- A fixing point on the inside of a robot's thin plastic covers, which can't take screws themselves.
- The cover is ABS, 2.5 mm thick. Its wall leans inward by 1.5 degrees going up, and curves with a radius of 1,400 mm or more.
- Datum: the wall's inside, at the foot of this piece.
- Half of them take a knurled M4 insert, 5 mm across under its knurl and 8 long, melted in from below, its axis upright. A 3 mm steel bracket bears on the insert. The others only slide along the edge of a plate.
- A knee pushes the cover with 200 N, shared by two fixing points.
- Quantity: 6,400 a year.

I make it of ABS, the cover's own plastic, so one adhesive suits both sides of the joint and they expand alike. At 6,400 a year it should need little work: it is sawn from flat bar and drilled once.

The block is 30 mm wide, 18 deep and 14 high. Its glued face is sawn to the wall's 1.5 degrees, 0.37 mm over its height, so the hole stands upright. The face can stay flat sideways: over 30 mm, a wall of 1,400 mm radius departs from it by only 0.08 mm, which the adhesive fills. The joint has 30 x 14 = 420 mm², and 100 N on it is 0.24 MPa.

The 5 mm hole is in the middle of the depth, 9 mm from the wall, with 6.5 mm of plastic on each side of the insert. It runs right through, so melted plastic has somewhere to go. Blocks that only slide keep the hole, and one part serves everywhere.

The model, in CadQuery:

```python
"""Skirt block. Glued inside a skirt."""

import math
import cadquery as cq

SKIRT_Z = 64
SKIRT_DRAFT = 1.5
BLOCK_W = 30
BLOCK_DEPTH = 18
BLOCK_H = 14
BLOCK_HOLE = 9
INSERT_D = 5


def skirt_inset(z):
    return (z - SKIRT_Z) * math.tan(math.radians(SKIRT_DRAFT))


block = (
    cq.Workplane("XZ")
    .polyline([(0, 0), (BLOCK_DEPTH, 0), (BLOCK_DEPTH, BLOCK_H), (skirt_inset(SKIRT_Z + BLOCK_H), BLOCK_H)])
    .close()
    .extrude(BLOCK_W / 2, both=True)
)
insert_hole = cq.Workplane("XY").center(BLOCK_HOLE, 0).circle(INSERT_D / 2).extrude(BLOCK_H)

result = block.cut(insert_hole)
```
